Cameras, a lamp and a horn hang at various heights and angles on a boat's mast, a plain tube 32 mm in diameter. Your part is the half of a clamp that carries the unit; the other half is a cap behind the mast, drawn up by two M5 screws, 22 mm to each side of the mast's axis, which come from the cap's side.

Every unit has one M6 thread in the middle of a flat foot. The heaviest weighs 0.5 kg, with its mass about 50 mm in front of that foot, and slams reach 3 g. The fitter must be able to turn the clamp to any heading before tightening. No tool can reach the M6 screw from the unit's side. It lives in salt spray. Four a boat, 48 a year.

With the unit in the way, its screw has to come from the mast's side. So I sink the M6 head in the bore: an 11 mm counterbore leaves a 5 mm floor under the flat face, 28 mm from the mast's axis. The head then ends about 0.8 mm short of the tube, which also keeps it from falling out.

The load is only 15 N, so handling and threads set the sizes. The saddle is 24 mm high and 56 wide, with M5 threads 12 deep at 22 mm to each side. Its split face stands 0.5 mm off the bore's axis. Coated and drawn up, it is still at least 0.25 mm from the mast's, so the halves never touch and the screws really grip the tube.

I mill it from 6061 bar: first the profile with its 32.5 mm bore, then the holes from the split face. Tumbling takes off the burrs, and black powder coat keeps out the salt. A 32 mm bore would leave no room for that coat: 0.1 mm on its wall would make it 31.8 mm, and the 32 mm tube would ride on its two edges. So the bore is 32.5 mm, which also allows for paint on the tube, and I ask the cap's designer for the same; the M5 threads are plugged while the saddle is coated.

The model, in CadQuery:

```python
"""Clamp saddle."""

import cadquery as cq

SIDES = (-1, 1)  # to each side of the mast's axis
CLEAR = {3: 3.4, 4: 4.5, 5: 5.5, 6: 6.6, 8: 9, 10: 11, 12: 13.5}  # clearance holes

MAST_D = 32
CLAMP_BORE = MAST_D + 0.5  # room for the coats on bore and tube
CLAMP_H = 24
CLAMP_HALF = 28
CLAMP_SCREW_Y = 22
SADDLE_FACE = 28


def clamp_half(outline, radius):
    bore = cq.Workplane("XY").circle(CLAMP_BORE / 2).extrude(CLAMP_H / 2, both=True)
    return (
        cq.Workplane("XY")
        .polyline([*outline, *((x, -y) for x, y in outline[::-1])])
        .close()
        .extrude(CLAMP_H / 2, both=True)
        .edges("|Z")
        .edges("not <X")
        .fillet(radius)
        .cut(bore)
    )


saddle = clamp_half([(0.5, CLAMP_HALF), (18, CLAMP_HALF), (SADDLE_FACE, 15)], 4)
saddle = (
    saddle.copyWorkplane(cq.Workplane("ZY", origin=(0.5, 0, 0)))
    .pushPoints([(0, s * CLAMP_SCREW_Y) for s in SIDES])
    .hole(5, 12)
)
saddle = (
    saddle.copyWorkplane(cq.Workplane("ZY", origin=(0, 0, 0)))
    .pushPoints([(0, 0)])
    .cboreHole(CLEAR[6], 11, SADDLE_FACE - 5)
)

result = saddle
```
